- Carries the free end of a sweeper's roller brush, and lets the brush out by hand when pulled back.
- Datum: the end face of the roller's tube, positive toward the housing wall, which is at +30 mm.
- The tube is 50 mm inside and 60 mm outside.
- The hub turns on a sealed 6001 bearing (12 × 28 × 8 mm) between −4 and +4 mm, on a sprung spindle. The spindle's collar, 16 mm across, is on the wall side; a 15 mm washer and a screw are on the other.
- To come out, the roller first moves 11.5 mm toward the wall.
- The spring presses the hub home with about 15 N.
- 700 rpm; up to 42 N across the axis if the brush jams at this end.
- Dust and grit, no grease. 200 a year.

The 30 mm beside the roller sets the proportions. Pulled back to the wall, the hub must free its spigot and still leave 11.5 mm for the roller, so spigot and collar together may take 18.5 mm. I give the spigot 7 mm and the collar 8 mm, which leaves 3.5 mm spare.

The spigot is 49.7 mm across, 0.3 mm under the tube's bore, with a tapered nose that finds the bore by itself. A jam of 42 N presses on its 4 mm of full diameter with about 0.2 MPa. The collar is 68 mm across and stands 4 mm proud of the tube, for fingertips to pull.

Acetal slides dry, doesn't rust, and turns cleanly from bar. The bearing is pressed into a 27.96 mm seat against a shoulder, and a groove behind it takes a 28 mm circlip, because plastic alone might let the hub slip off the bearing when it springs back with the brush out. The 24 mm bore clears the washer.

The model, in build123d:

```python
"""Idler hub. Its spring presses it into the roller, which drags it round. Pulled back by its collar, it lets the roller out through the hopper's opening, without tools.

The end face of the roller's tube is at z = -38, and +z points to the housing wall."""

from build123d import *

BEARING_6001 = (12, 28, 8)
GROOVE_28 = (29.4, 1.3)
ROLLER_ENDS = (-193, 167)
CORE_BORE = 50
HEAD_X = 200
HEAD_T = 5
HEAD_OUT = HEAD_X + HEAD_T
IDLER_HUB = (-45, -30)
IDLER_SEAT = -34


def outline(points, plane=Plane.XY):
    """A sketch through corners (u, v) or (u, v, radius)."""
    with BuildSketch() as sketch:
        Polygon(*[p[:2] for p in points], align=None)
        for u, v, r in (p for p in points if len(p) > 2):
            fillet(sketch.vertices().sort_by_distance((u, v, 0))[0], r)
    face = sketch.sketch.face()
    return plane.location * Sketch([face if face.normal_at().Z > 0 else -face])


def turned(profile):
    """Revolves a profile of (radius, z) about Z."""
    revolve(outline(profile, Plane.XZ), Axis.Z)


def holes(plane, points, d, depth=None):
    """Holes into the plane, depth deep; without a depth, 5 to each side of it."""
    with Locations(*[plane.location * Pos(*p) for p in points]):
        Cylinder(d / 2, depth or 10, align=(Align.CENTER, Align.CENTER, Align.MAX if depth else Align.CENTER), mode=Mode.SUBTRACT)


def level(z):
    return Plane.XY.offset(z)


r, seat, collar = CORE_BORE / 2 - 0.15, BEARING_6001[1] / 2 - 0.02, ROLLER_ENDS[1] - HEAD_OUT
(z0, z1), shoulder = IDLER_HUB, IDLER_SEAT - BEARING_6001[2]
with BuildPart() as hub:
    turned([(12, z0), (r - 2, z0), (r, z0 + 3), (r, collar), (34, collar), (34, z1), (seat + 0.5, z1), (seat, z1 - 0.5), (seat, shoulder), (12, shoulder)])
    holes(level(IDLER_SEAT + GROOVE_28[1]), [(0, 0)], *GROOVE_28)

result = hub.part
```
